Design the bottom plate of a lifting tower, 300 a year. The tower only rests on the lead nut, so that the nut can drop away if the tower meets an obstacle.

From the screw's axis, x to the right and y to the rear:
- The nut has a 22 mm flange under the plate, a 10.2 mm neck through it, and a 4.5 mm pillar standing up at (8, 0) that must stop it turning.
- Guide leg below, 5 mm thick, M2.5 threads at (-31.5, ±10).
- Front wall above, M2.5 at (±20, -37.5).
- Valve block above, M2.5 at (10.5, 18) and (10.5, 32), with 7 mm air fittings entering from below at (2.5, 20.5) and (2.5, 29.5).
- A cable loom comes up at the right of the nut.

The tower passes an opening from x = -37.5 to 37.5 and y = -44.5 to 40. At the top stop the nut may push with 45 N, while the stop holds up to 49 mm in front.

The plate is 68 × 76 mm, which leaves at least 3.5 mm to the opening all round. I mill it from 5 mm aluminium: M2.5 × 10 screws then leave 5 mm of thread in each neighbour.

The nut's neck passes an 11 mm hole, and the flange bears from below with nothing fastened. A slot 4.7 mm wide runs from that hole round the pillar. The pillar slides in it freely but cannot swing, so the nut can fall away and still not turn.

The loom gets a slot of 14 × 30 mm with rounded corners, and two 4 mm holes further forward take a cable tie. The air fittings have 8 mm holes.

The weakest line runs through nut and loom slot, where 38 mm of width is left. The top stop puts 45 × 49 = 2,200 N mm on it, and with 38 × 5² / 6 = 158 mm³ that is 14 MPa, low for this alloy.

CAD program (CadQuery, mm):

```python
"""Tower floor. The origin lies 62 mm in front of the screw's axis, on the plate's underside."""

import cadquery as cq

TOWER_W = 68
TOWER_Y = (22, 98)
TOWER_T = 5
FRONT_SCREWS = [(x, TOWER_Y[0] + TOWER_T / 2) for x in (-20, 20)]
LEAD_Y = 62
NUT_R = 8
PILLAR_D = 4.5
LEG_X = -TOWER_W / 2
LEG_SCREWS = [(LEG_X + TOWER_T / 2, LEAD_Y + y) for y in (-10, 10)]
LOOM_SLOT, LOOM_TIE = (20, 62), (20, 40)
MANIFOLD_X = -2
MANIFOLD_Y = 87
GALLERY = 4.5
MANIFOLD_SCREWS = [(10.5, MANIFOLD_Y + y) for y in (-7, 7)]
GALLERIES = [(MANIFOLD_X + GALLERY, MANIFOLD_Y + y) for y in (-GALLERY, GALLERY)]
CLEAR = {2: 2.4, 2.5: 2.9, 3: 3.4, 4: 4.5}


def about(centre, points):
    return [(centre[0] + x, centre[1] + y) for x, y in points]


def rounded_block(centre, width, height, radius):
    """A plate of the floor's thickness with rounded corners."""
    return (
        cq.Workplane("XY")
        .center(*centre)
        .rect(width, height)
        .extrude(TOWER_T)
        .edges("|Z")
        .fillet(radius)
    )


floor = rounded_block((0, sum(TOWER_Y) / 2), TOWER_W, TOWER_Y[1] - TOWER_Y[0], 2)
floor = floor.cut(rounded_block(LOOM_SLOT, 14, 30, 5))
floor = floor.cut(cq.Workplane("XY").center(0, LEAD_Y).circle(11 / 2).extrude(TOWER_T))

# the pillar in this slot keeps the nut from turning
slot_run = NUT_R + 0.2
slot_w = PILLAR_D + 0.2
floor = floor.cut(
    cq.Workplane("XY")
    .center(slot_run / 2, LEAD_Y)
    .slot2D(slot_run + slot_w, slot_w)
    .extrude(TOWER_T)
)

top = cq.Workplane("XY", origin=(0, 0, TOWER_T))
for d, points in (
    (CLEAR[2.5], FRONT_SCREWS + LEG_SCREWS + MANIFOLD_SCREWS),
    (8, GALLERIES),
    (4, about(LOOM_TIE, [(-4, 0), (4, 0)])),
):
    floor = floor.copyWorkplane(top).pushPoints(points).hole(d)

result = floor
```
